- Sliding layer between the column of a gear shaping machine and one of the two hardened, ground ways that carry it.
- Datum: the middle of the column's sole lengthwise (x), and the way's inner edge (y). The way is 110 mm wide; the sole over it is 1,015 mm long, of which the middle 955 mm is to be lined, and will be cut to suit the liner's thickness.
- Oil comes down through two 6 mm holes in the sole, at x = ±270, y = 92 mm.
- The same oil must also reach two 3 mm grooves in the slide's side face, which start at the way's outer edge at x = ±90 mm.
- The second way has the same layout turned by 180°; one part should serve both.
- Load: column and head, an estimated 2,550 kg or 25 kN, on both ways together.
- Motion: 495 mm of slow feed, at most 2 m/min.
- 48 a year.

A heavy column that creeps forward must not stick and jump, so it runs on PTFE liner glued to its sole. The liner covers the full 110 x 955 mm, which keeps the mean pressure at 25,000 / (2 x 110 x 955) = 0.12 N/mm².

The sheet is 2 mm thick. Its oil grooves are 3 mm wide and 0.8 mm deep, leaving 1.2 mm above them. They are cut in the face that runs on the way.

One groove zigzags across the width, turning every 90 mm, 18 mm from either edge. The two 6 mm feed holes lie on its turning points. The groove stops 26 mm short of each end, so the oil has to spread under the load instead of running straight out. Two short branches at x = ±90 mm run over the outer edge and feed the side face.

The pattern is symmetrical about the middle, so one part fits both ways. Outline, holes and grooves are milled with the sheet held flat on a vacuum plate.

The part in CadQuery (millimetres):

```python
"""Way liner. The way's inner edge lies at y = 320, and the face that runs on the way at z = 0."""

import math

import cadquery as cq

BOTH = (1, -1)
WAY_Y = (320, 430)
LINER = 2
OIL_GROOVE = (3, 0.8)
OIL_ZIGZAG = 90
OIL_FEED_X = 270
GALLERY_Y = 412
SLIDE_X = (-900, 55)


def middle(span):
    return (span[0] + span[1]) / 2


def size(span):
    return span[1] - span[0]


def channel(body, points):
    """An oil groove through points of (x, y), sunk into the underside of the body."""
    width, depth = OIL_GROOVE
    for (ax, ay), (bx, by) in zip(points, points[1:]):
        length = math.hypot(bx - ax, by - ay)
        angle = math.degrees(math.atan2(by - ay, bx - ax))
        groove = (
            cq.Workplane("XY", origin=((ax + bx) / 2, (ay + by) / 2, 0))
            .slot2D(length + width, width, angle)
            .extrude(depth)
        )
        body = body.cut(groove)
    return body


LINER_GROOVES = [[(OIL_ZIGZAG * k, GALLERY_Y if k % 2 else 2 * middle(WAY_Y) - GALLERY_Y) for k in range(-5, 6)],
                 *[[(s * OIL_ZIGZAG, GALLERY_Y), (s * OIL_ZIGZAG, WAY_Y[1])] for s in BOTH]]

liner = (
    cq.Workplane("XY", origin=(0, middle(WAY_Y), 0))
    .box(size(SLIDE_X), size(WAY_Y), LINER, centered=(True, True, False))
)
for points in LINER_GROOVES:
    liner = channel(liner, points)

feeds = (
    cq.Workplane("XY")
    .pushPoints([(s * OIL_FEED_X, GALLERY_Y) for s in BOTH])
    .circle(6 / 2)
    .extrude(LINER)
)
result = liner.cut(feeds)
```
